Design the insulating base that holds one pole of a 600 V breaker on an earthed steel panel. x is from the panel's front face, z from its foot.

- Panel: M8 at z 39 and 360; windows 66 x 81 at z 88.2 and 306.
- Live studs, 38.1 x 12.7, pass through at z 286 and 108.2, held by M8 from behind at z 324 and 70.2.
- Hinge bracket, 45 x 26: x -12, z 152, M5 at y ±10. Its 6 mm pin, at x -43, goes in from the -y side.
- Springs: 16 wide at x -6, z 223.5; 8 wide at x -9, z 343.
- Conductor bar, 40 wide: M8 heads at y ±10, z 90. It leaves forward at z 28 to 38.
- Arc chute, 76 wide, z 242 to 446, back at x -20, stepped forward to -24.5 below z 356.5: M5 at x -24.5, y ±32.5, z 348.

The contact arm, 38.4 wide, swings in front. An 80 kA fault pushes it sideways with 1.9 kN (14.4 kN/m x 0.134 m). Room between barriers: 85.9. Creepage 14; 2,200 V test. 1,200 a year.

Compression-moulded BMC insulates, and gives the ribs, pockets and collars in one shot. Milling them 1,200 times a year would be slow.

The base is a tray 85 wide and 53.5 deep with a 12 mm floor. Draft of 0.5° takes the side walls from 3.8 at the floor to 3.0 at the rim.

Behind, two collars stand 18 out through the panel's windows. A leakage path must climb inside them and come down outside, over 30 mm in all against the 14 asked.

The sideways 1.9 kN would otherwise fall on the hinge. Two pairs of ribs, 41 high, stand beside the arm with 0.3 play at their roots and run out to the side walls. A rimmed pocket locates the hinge bracket.

Threads are brass inserts, moulded in. The M8 ones are 13 long, more than the floor, so they sit in bosses 18 thick. Hexagonal pockets keep the conductor bar's bolt heads from turning.

CAD program (CadQuery, mm):

```python
"""Pole base."""

import math
import cadquery as cq


def polar(radius, degrees, origin=(0, 0)):
    return (origin[0] + radius * math.cos(math.radians(degrees)), origin[1] + radius * math.sin(math.radians(degrees)))


def bearing(origin, point):
    return math.degrees(math.atan2(point[1] - origin[1], point[0] - origin[0]))


def swung(point, degrees, pivot=(0, 0)):
    """A point of a lever, given from its pivot, after a turn about +y."""
    return polar(math.hypot(*point), bearing((0, 0), point) - degrees, pivot)


SIDES = (-1, 1)
SHEET = 3
STUD_W, STUD_T, STUD_EDGE, UPPER_Z = 38.1, 12.7, 2, 286
LOWER_Z = UPPER_Z - 177.8
STUD_BOLT, COLLAR_OFFSET, COLLAR_W, COLLAR_H, COLLAR_OUT, COLLAR_FLOOR, ARCH_R = 38, 20, 63, 78, 18, 2, 12
COLLAR_BOSS_D, COLLAR_BOSS_Y = 6, 28  # round pads in the collars' side walls, where the ejectors push
COLLAR_Z = (UPPER_Z + COLLAR_OFFSET, LOWER_Z - COLLAR_OFFSET)
STUD_BOLT_Z = (UPPER_Z + STUD_BOLT, LOWER_Z - STUD_BOLT)
BASE_W, BASE_DEPTH, BASE_Z, BASE_FLOOR, BASE_WALL, POLE_BOLT_Z = 85, 54, (29, 376), 12, 3.5, (360, 39)
MOULDED_INSERT, INSERT_RIM = {5: (8, 8), 8: (14, 13)}, 3  # outside and length of the moulded-in inserts, by thread; a waist lies between their two rims
POLE_BOSS_W, POLE_BOSS_X, HEAD_POCKET = 28, -18, 7.5
ARM_PIVOT = (-43, 152)
ARM_LEAN = 14.5
ARM_W = 38.4
ARM_REAR = 11
HINGE_W, HINGE_H, HINGE_SCREW_Y, PIN_WAY_D = 45, 26, (-10, 10), 7
HINGE_RIM, HINGE_RIM_X, GUIDE_X, GUIDE_Z, GUIDE_T, GUIDE_PLAY = 6, -32, -53, (205, 221), 8, 0.3
TIP_T = 3
ARC_TIP_Z = 191
ARC_LEAD = 4
ARC_FACE = (ARM_PIVOT[0] - STUD_T / 2 + 2 * TIP_T - ARC_LEAD, ARM_PIVOT[1] + ARC_TIP_Z)
OPENING_FLOOR, OPENING_SPRING_D, OPENING_SPIGOT_D = -6, 16, 12
OPENING_SEAT = (ARM_REAR + SHEET + 1, 70)
OPENING_END = swung(OPENING_SEAT, -ARM_LEAN, ARM_PIVOT)  # this spring lies level, and square to both seats when the pole is closed
LOOP_W = 40
LOOP_BOLT_Y = (-10, 10)
LOOP_TOP_Z = 90
CHUTE_X = (-136, -20)
CHUTE_SCREW_Y = (-32.5, 32.5)
CHUTE_SCREW_Z = 348
CHUTE_SCREW_ROOM = 11
CHUTE_BOSS, CHUTE_BOSS_X = 16, -24.5  # the bosses reach into the chute, so that the heads of its screws stand clear for a spanner
HEX = {4: (7, 2.8, 3.2), 5: (8, 3.5, 4.7), 6: (10, 4, 5.2), 8: (13, 5.3, 6.8), 12: (18, 7.5, 10.8)}
WASHER_T = 1.6


def drafted(near, far, centres, start, end):
    """Lofts one sketch to another along x, at each centre (y, z)."""
    blank = cq.Workplane("XY").placeSketch(near, far.moved(cq.Location((0, 0, end - start)))).loft(ruled=True).val()
    return (
        cq.Workplane("YZ", origin=(start, 0, 0))
        .pushPoints(centres)
        .eachpoint(lambda loc: blank.moved(loc), useLocalCoordinates=True)
    )


def inset(start, end, draft):
    return abs(end - start) * math.tan(math.radians(draft))


def window(width, height, radius=0):
    sketch = cq.Sketch().rect(width, height)
    return sketch.vertices().fillet(radius).reset() if radius else sketch


def windows(width, height, centres, start, end, radius=0, draft=0):
    """Rectangular blocks along x. Draft narrows them toward the end."""
    d = inset(start, end, draft)
    far = window(width - 2 * d, height - 2 * d, radius - d if radius else 0)
    return drafted(window(width, height, radius), far, centres, start, end)


def discs(diameter, centres, start, end, draft=0):
    """Round blocks along x. Draft narrows them toward the end."""
    d = inset(start, end, draft)
    return drafted(cq.Sketch().circle(diameter / 2), cq.Sketch().circle(diameter / 2 - d), centres, start, end)


def insert_body(d):
    """Knurled against turning; the moulding fills its waist, so that it cannot be drawn out."""
    outside, length = MOULDED_INSERT[d]
    r, waist, edge = outside / 2, (outside + d) / 4, (outside - d) / 4
    return (
        cq.Workplane("XZ")
        .polyline([
            (0, -length), (r - edge, -length), (r, edge - length), (r, INSERT_RIM - length), (waist, INSERT_RIM - length),
            (waist, -INSERT_RIM), (r, -INSERT_RIM), (r, 0), (0, 0),
        ])
        .close()
        .revolve(360, (0, 0, 0), (0, 1, 0))
        .val()
    )


def pole_moulding():
    half, (low, high) = BASE_W / 2, BASE_Z
    middle_z = (low + high) / 2
    seat, heads = (0, OPENING_END[1]), [(y, LOOP_TOP_Z) for y in LOOP_BOLT_Y]
    hinge, guides = [(0, ARM_PIVOT[1])], [(0, z) for z in GUIDE_Z]
    collars = [(0, z) for z in COLLAR_Z]

    part = windows(BASE_W, high - low, [(0, middle_z)], 0, -BASE_DEPTH, 5, draft=0.5)
    part = part.cut(windows(BASE_W - 2 * BASE_WALL, high - low - 2 * BASE_WALL, [(0, middle_z)], -BASE_DEPTH, -BASE_FLOOR, 3, draft=0.5))
    profile = (
        cq.Workplane("XZ")
        .polyline([(-32, high + 1), (0.5 - BASE_DEPTH, 285), (0.5 - BASE_DEPTH, 140), (-38, low - 1), (-60, low - 1), (-60, high + 1)])
        .close()
        .extrude(half, both=True)
        .edges("|Y")
        .edges(cq.selectors.NearestToPointSelector((0.5 - BASE_DEPTH, 0, 285)))
        .fillet(150)
    )
    part = part.cut(profile)
    # The chute and the conductor bar pass through the end walls
    part = part.cut(windows(BASE_W - 2 * BASE_WALL - 1, 20, [(0, high)], -BASE_DEPTH, CHUTE_X[1], draft=0.5))
    part = part.cut(windows(LOOP_W + 4, 12, [(0, low)], -BASE_DEPTH, -20, draft=0.5))

    part = part.union(windows(COLLAR_W, COLLAR_H, collars, 0, COLLAR_OUT, 12, draft=3))
    part = part.cut(windows(COLLAR_W - 10, COLLAR_H - 10, collars, COLLAR_OUT, COLLAR_FLOOR, 7, draft=3))
    for bolt, middle in zip(STUD_BOLT_Z, COLLAR_Z):
        end = middle + (bolt - middle) / 6
        near = cq.Sketch().slot(abs(bolt - end), 2 * ARCH_R, 90)
        far = cq.Sketch().slot(abs(bolt - end), 2 * (ARCH_R - inset(COLLAR_FLOOR, 0, 3)), 90)
        part = part.cut(drafted(near, far, [(0, (bolt + end) / 2)], COLLAR_FLOOR, 0))
    part = part.edges(">X").fillet(1.5)
    bosses = [(s * COLLAR_BOSS_Y, z) for s in SIDES for z in (UPPER_Z, LOWER_Z)]
    part = part.union(discs(COLLAR_BOSS_D, bosses, COLLAR_FLOOR, COLLAR_OUT + 0.5, draft=2))

    for bottom, top in ((POLE_BOLT_Z[0] - 11, high - 0.5), (low + 0.5, POLE_BOLT_Z[1] + 14)):
        part = part.union(windows(POLE_BOSS_W, top - bottom, [(0, (bottom + top) / 2)], -BASE_FLOOR, POLE_BOSS_X, 2, draft=3))
    chute = [(y, CHUTE_SCREW_Z) for y in CHUTE_SCREW_Y]
    part = part.union(windows(CHUTE_BOSS, CHUTE_BOSS, chute, -BASE_FLOOR, CHUTE_BOSS_X, 1, draft=1))

    # A pocket locates the hinge bracket and backs its ears; ribs beside the arm's cheeks take the force between the phases
    part = part.union(windows(HINGE_W + 2 * HINGE_RIM, HINGE_H + 2 * HINGE_RIM, hinge, -BASE_FLOOR, HINGE_RIM_X, 3, draft=1))
    part = part.cut(windows(ARM_W + 2, 2 * HINGE_H, hinge, -BASE_FLOOR - SHEET, HINGE_RIM_X, draft=-1))
    part = part.cut(windows(HINGE_W + 0.4, HINGE_H + 0.2, hinge, -BASE_FLOOR, HINGE_RIM_X, draft=-0.5))
    part = part.union(windows(BASE_W - BASE_WALL, GUIDE_T, guides, -BASE_FLOOR, GUIDE_X, draft=1))
    part = part.cut(windows(ARM_W + 2 * GUIDE_PLAY, GUIDE_T + 2, guides, -BASE_FLOOR, GUIDE_X, draft=-0.5))

    studs = [(0, UPPER_Z), (0, LOWER_Z)]
    part = part.cut(windows(STUD_W + 0.8, STUD_T + 0.8, studs, -BASE_FLOOR, COLLAR_FLOOR, STUD_EDGE, draft=0.5))
    part = part.cut(discs(OPENING_SPRING_D + 1.5, [seat], -BASE_FLOOR, OPENING_FLOOR, draft=2))  # seat and spigot of the opening spring
    part = part.union(discs(OPENING_SPIGOT_D, [seat], OPENING_FLOOR, OPENING_FLOOR - 8, draft=3))
    part = part.cut(discs(17, heads, -BASE_FLOOR, WASHER_T + 0.4 - BASE_FLOOR, draft=3))  # pockets that hold the heads of the bar bolts
    pockets = (
        cq.Workplane(cq.Plane((-BASE_FLOOR, 0, 0), (0, 0, 1), (1, 0, 0)))
        .pushPoints([(LOOP_TOP_Z, y) for y in LOOP_BOLT_Y])
        .polygon(6, (HEX[8][0] + 0.6) / math.cos(math.radians(30)))
        .extrude(HEAD_POCKET, taper=1)
    )
    part = part.cut(pockets)
    part = part.cut(discs(9, [(0, ARC_FACE[1])], -BASE_FLOOR, 3 - BASE_FLOOR, draft=1))
    return part.cut(discs(9.2, [(0, z) for z in STUD_BOLT_Z], -BASE_FLOOR, 0, draft=1))


pole_insert, screw_insert = insert_body(8), insert_body(5)

part = pole_moulding()
part = part.cut(
    cq.Workplane("YZ")
    .pushPoints([(0, z) for z in POLE_BOLT_Z])
    .eachpoint(lambda loc: pole_insert.moved(loc), useLocalCoordinates=True)
)
part = part.cut(
    cq.Workplane("ZY", origin=(-BASE_FLOOR, 0, 0))
    .pushPoints([(ARM_PIVOT[1], y) for y in HINGE_SCREW_Y])
    .eachpoint(lambda loc: screw_insert.moved(loc), useLocalCoordinates=True)
)
part = part.cut(
    cq.Workplane("ZY", origin=(CHUTE_BOSS_X, 0, 0))
    .pushPoints([(CHUTE_SCREW_Z, y) for y in CHUTE_SCREW_Y])
    .eachpoint(lambda loc: screw_insert.moved(loc), useLocalCoordinates=True)
)
part = part.cut(
    cq.Workplane("YZ", origin=(CHUTE_BOSS_X, 0, 0))
    .pushPoints([(y, CHUTE_SCREW_Z) for y in CHUTE_SCREW_Y])
    .circle(5 / 2)
    .extrude(CHUTE_SCREW_ROOM)
)
part = part.cut(cq.Workplane("XZ").center(*ARM_PIVOT).circle(PIN_WAY_D / 2).extrude(BASE_W))  # drilled, for the hinge pin's way in

result = part
```
